This is the backbone of a roof anchor that lies across three timber trusses. Measured from its middle, legs join its underside at 0 and 609.6 mm each way, and lifeline posts join its front face at 104 mm each way. In a fall one post pulls it forward with 22.2 kN while the legs hold it; it may yield but not collapse. M5 screws for light tethers enter the front face at mid-height, at -583.6, 26 and 583.6 mm. At the right end a pin's grip, 28 mm across, stands on the leg 633.6 mm out and needs its room. The bar lives outdoors in rain, is carried up ladders, and may weigh 5 kg. 3,000 are needed a year.

The worst bending is at a post: 22.2 x 104 x 505.6 / 609.6 = 1,915 Nm. A 38.1 mm square tube in S355 with a 3.2 mm wall has a plastic moment of 1,967 Nm, so it just holds in bending; a pull test must prove it with the post's twist added. A 2.5 mm wall gives 1.6 kNm, and a 4.8 mm wall weighs 5.9 kg. This one weighs 4.1 kg.

It is stock tube, sawn square at 1,219.2 mm, so each end lies over the middle of its outer truss. That leaves 10 mm to the pin's grip. The ends stay open, so water runs out and the coating gases can vent.

The three screw holes are drilled and tapped through the front wall only. At M5 x 0.8 the wall gives four threads, enough for a tether, so no insert is needed. The tube is powder coated after welding, with the threads plugged.

CAD program (FreeCAD, mm):

```python
"""Cross bar."""

import FreeCAD as App
import Part
from FreeCAD import Vector

PITCH = 609.6  # trusses at 24 in centres
BAR = 38.1
BAR_WALL = 3.2  # both ends open
BAR_R = 4.8
TAB_END_X = PITCH - 26
TAB_MID_X = 26
SCREW_D = 5  # M5 x 10, DIN 6921, in four threads of the bar's tapped wall
SCREW_XS = (-TAB_END_X, TAB_MID_X, TAB_END_X)


def rounded_bar(side, radius):
    box = Part.makeBox(2 * PITCH, side, side, Vector(-PITCH, -side / 2, -side / 2))
    long_edges = [e for e in box.Edges if e.BoundBox.XLength > PITCH]
    return box.makeFillet(radius, long_edges)


bore = rounded_bar(BAR - 2 * BAR_WALL, BAR_R - BAR_WALL)
screw_holes = [
    Part.makeCylinder(SCREW_D / 2, 2 * BAR_WALL, Vector(x, -BAR / 2, 0), Vector(0, 1, 0))
    for x in SCREW_XS
]
bar = rounded_bar(BAR, BAR_R).cut(bore)
for hole in screw_holes:
    bar = bar.cut(hole)

result = bar
Part.show(result)
```
